We need a lining for the holes in which a foam glider's wing pins catch. There are two in each aircraft, 60,000 a year.

The hole runs upright through a foam pillar 18 mm across. Take the roof of the finger opening below it as zero: the pillar's top is 23.5 mm higher. The finger opening is 16 mm wide and 40 mm long, and two fingertips must still reach the pin along its length.

The pin comes from above. It is a split nylon pin, 7.7 mm across, with barbs that spread to 9.2 mm. Their flat shoulders end up 1.7 mm below zero and must find something hard to catch on. In a 5 g pull-out a single pin may pull upward with 20 N. Foam walls should stay at least 3 mm thick. The owner fits and removes the wing often, without looking at the hole.

Foam would wear and crush under the barbs, so the lining is tough, slippery PA6, injection moulded in one open-and-shut tool.

The upward pull has to reach the foam as pressure. A flange of 15 x 22 x 1.5 mm lies against the roof of the opening and bears on about 200 mm² of foam: 20 N / 200 mm² = 0.1 MPa. It fits the 16 mm width and is thin enough for the fingers to pass under it to the barbs. The barbs catch on its underside with 0.2 mm to spare. Fitting the wing pushes the lining down instead, and there the flange is no help: the tube is glued into the foam.

The tube is 25 mm high overall and reaches the pillar's top. It tapers from 11.5 to 11 mm outside, which leaves at least 3.2 mm of foam round it.

The bore is 8 mm at the bottom, where the pin must sit closely with 0.15 mm a side. It widens to 8.5 mm upward for draft, and the last 1.5 mm flares to 9.8 mm so that the pin finds its way in.

The part in build123d (millimetres):

```python
"""Wing socket. z = 0 is the flange's underside, 1.5 mm below the roof of the finger opening.

PILLAR_TOP and SOCKET_Z are heights above the floor on which the aircraft lies.
"""

from build123d import *

DRAFT = 1
PILLAR_TOP = 38
SOCKET_D, SOCKET_BORE, SOCKET_Z, SOCKET_FLANGE = 11, 8, 13, (15, 22, 1.5)
UPRIGHT = (Align.CENTER, Align.CENTER, Align.MIN)


def turned(profile):
    """A body of revolution about z, from (radius, z) corners."""
    with BuildPart() as shape:
        with BuildSketch(Plane.XZ):
            Polygon(*profile, align=None)
        revolve(axis=Axis.Z)
    return shape.part


height, bore = PILLAR_TOP - SOCKET_Z, SOCKET_BORE / 2
with BuildPart() as socket:
    with BuildSketch():
        RectangleRounded(*SOCKET_FLANGE[:2], 5)
    extrude(amount=SOCKET_FLANGE[2], taper=DRAFT)
    Cone(SOCKET_D / 2 + 0.25, SOCKET_D / 2, height, align=UPRIGHT)
    add(turned([(0, 0), (bore, 0), (bore + 0.25, height - 1.5), (bore + 0.9, height), (0, height)]), mode=Mode.SUBTRACT)

result = socket.part
```
